- Magnetises the plunger that trips a 63 A breaker on a short circuit; all load current runs through it.
- Datum: axis of a plastic tube, 6.6 mm in diameter, on which it sits.
- A steel yoke surrounds it: end plates 14.7 apart inside, back plate 7.0 from the axis. It must not be touched by bare copper. Case walls are 7.6 to either side.
- Two copper tabs, 11 wide, wait on the side away from the yoke's back. They start 6.1 from the axis, and their facing surfaces are 13.7 apart along it. The ends are to be brazed flat on these.
- At least 1,500 ampere-turns at 473 A.
- At most 2 W at 63 A.
- Forces of a 4,500 A fault.
- 2,000,000 a year.

1,500 ampere-turns at 473 A need 3.2 turns. The heat limit asks for thick wire, and the 13.7 mm between the tabs limits both.

Round copper wire of 2.8 mm (6.2 mm²) at 3 mm pitch gives 3.625 turns in that length: 1,710 ampere-turns. The wire is about 126 mm long and has 0.35 mΩ, so it loses 1.4 W at 63 A.

The odd 0.625 of a turn brings both ends out on the tabs' side, each about 22° aslant. No separate leads are needed. The last 3 mm of each end is pressed to 1.1 x 5.5 mm, flush with the coil's end, so it lies flat on its tab for brazing.

The inside is 6.8 mm, an easy fit on the tube; the outside is 12.4 mm, 0.8 mm clear of the yoke's back. Enamel insulates turns that stand only 0.2 mm apart. The ends are left bare.

The part in build123d (millimetres):

```python
"""Coil. Of enamelled wire; its ends are stripped and pressed flat to lie on their tabs."""

from math import cos, radians, sin
from build123d import *

def polar(radius, angle, about=(0, 0)):
    return about[0] + radius * cos(radians(angle)), about[1] + radius * sin(radians(angle))


COIL = (2.8, 4.8, 3, 3.625, 8, 8)
COIL_FLAT = 3


def wound(wire, radius, pitch, turns, first, last):
    """Wire wound right-handed about Z, from +X, with level legs."""
    with BuildPart() as part:
        with BuildLine() as path:
            Helix(pitch, pitch * turns, radius)
        with BuildSketch(Plane.XZ):
            with Locations((radius, 0)):
                Circle(wire / 2)
        sweep(path=path.wire(), is_frenet=True)
        ends = part.faces().sort_by(SortBy.AREA)[:2].sort_by(Axis.Z)
        for end, length, way in zip(ends, (first, last), (-90, 360 * turns + 90)):
            extrude(end, length, dir=(*polar(1, way), 0))
    return part.part


wire, radius, pitch, turns, first, last = COIL
thick, wide, taper = 0.4 * wire, 1.96 * wire, 1.2 * wire
plain = first - COIL_FLAT - taper
with BuildPart() as end:
    with BuildSketch(Plane.XZ.offset(plain)):
        Circle(wire / 2)
    with BuildSketch(Plane.XZ.offset(plain + taper)):
        with Locations((0, (thick - wire) / 2)):
            Rectangle(wide, thick)
    loft()
    extrude(end.faces().sort_by(Axis.Y)[0], COIL_FLAT)
with BuildPart() as coil:
    add(wound(wire, radius, pitch, turns, plain, plain))
    add([Pos(radius, 0) * end.part, Rot(Z=360 * turns) * Pos(radius, 0, pitch * turns) * Rot(X=180) * end.part])

result = coil.part
```
